A power converter of 330 g stands on top of a drone's 22 mm side tube and needs a base between it and two tube clamps, one a year. From the centre of the base, the clamps lie 48 mm either way along the tube, each with M3 threads 15 mm to both sides of it; their top faces are 13 mm above the tube's axis. The converter's foot is 75 by 35 mm, with M3 threads at ±25 mm along the tube and ±13 mm across. The workshop has no carbon-fibre sheet. The converter must come off together with its base, from above, without loosening the clamps on the tube.

A flat plate is enough here. At rest the converter's 3.2 N over a 96 mm span gives 78 N mm at mid-plate, about 3 MPa on a section of 40 by 2 mm. Phenolic laminate carries that easily; it is light, insulates and is routed from sheet in one pass.

- The plate is 108 by 40 by 2 mm with 4 mm corners, which leaves 5 to 6 mm from the clamp holes' centres to the edges.
- Four holes at ±48, ±15 take screws from above into the clamps. They lie outside the converter's foot, so a key reaches them with the unit in place.
- Four holes at ±25, ±13 take the converter's screws from below. Their heads hang to both sides of the tube's crown, where the gap under the plate is deep enough for them.
- All eight holes are 3.4 mm.

CAD program (build123d, mm):

```python
"""Supply plate."""

from build123d import *

CLEAR = {2: 2.4, 2.5: 2.9, 3: 3.4, 4: 4.5}  # clearance holes
SHEET = 2
CLAMP_BOLT = 15
SUPPLY_CLAMP_X = 48
SUPPLY_BOLT = (25, 13)
SUPPLY_PLATE = (108, 40)


def both_ways(x, y):
    return [(i * x, j * y) for i in (-1, 1) for j in (-1, 1)]


size = SUPPLY_PLATE
middle = (0, 0)
holes = both_ways(SUPPLY_CLAMP_X, CLAMP_BOLT) + both_ways(*SUPPLY_BOLT)
windows = ()
r = 4

with BuildPart() as plate:
    with BuildSketch():
        with Locations(middle):
            RectangleRounded(*size, r)
        with Locations(*holes):
            Circle(CLEAR[3] / 2, mode=Mode.SUBTRACT)
        for x, y, w, h in windows:
            with Locations((x, y)):
                RectangleRounded(w, h, 6, mode=Mode.SUBTRACT)
    extrude(amount=SHEET)

result = plate.part
```
